At each end of its stroke, the piston of a small air cylinder needs a soft stop. The same ring serves at both ends.

- Seat: a neck 14.5 mm across and 2 mm wide, behind a 15.5 mm bead. The ring must go on over the bead by hand and stay on.
- It strikes a flat face that begins at 17.1 mm diameter. The cylinder bore is 26 mm.
- Air enters from the side of the bore, and must pass the ring and reach the middle of the piston while the ring is pressed on its stop.
- Load: 425 N held at 8 bar, after arriving at about 160 mm/s.
- Metal parts meet if the ring gives by 0.55 mm.
- Food-grade grease; 5 to 60 °C.
- Quantity: 6,000 a year.

The ring must stretch over a bead and then take millions of blows, so it is moulded in TPU of 95 Shore A. Its 14.3 mm bore stretches by 8 % to pass the 15.5 mm bead and stays slightly tight on the neck.

It is 2 mm thick, to fill the neck. The 21 mm outside diameter leaves a 2.5 mm wide passage to the bore for the incoming air. Four radial vents, 2 mm wide and 0.6 mm deep, cross the striking face. Without them the ring would seal on its stop, and the air would start on only the outer part of the piston.

The face that touches, from 17.1 to 21 mm less the vents, is about 101 mm², so 425 N presses it at 4.2 MPa. I estimate 0.3 mm of give on arrival, just over half of the room, still to be tested. The back is plain, which lets the mould part there.

The model, in OpenSCAD:

```openscad
// Bumper. Its vented face, which strikes, is the upper one.

$fn = 96;

bumper_d = 21;
bumper_bore = 14.3;
bumper_t = 2;

// they let the air reach the whole piston at its stop
vents = 4;
vent_w = 2;
vent_depth = 0.6;

eps = 0.01;

module vent() {
    translate([(bumper_d + bumper_bore) / 4 - bumper_d / 6, -vent_w / 2, bumper_t - vent_depth])
        cube([bumper_d / 3, vent_w, vent_depth + eps]);
}

module bumper() {
    difference() {
        cylinder(d = bumper_d, h = bumper_t);
        translate([0, 0, -eps])
            cylinder(d = bumper_bore, h = bumper_t + 2 * eps);
        for (i = [0 : vents - 1])
            rotate([0, 0, 45 + i * 360 / vents])
                vent();
    }
}

bumper();
```
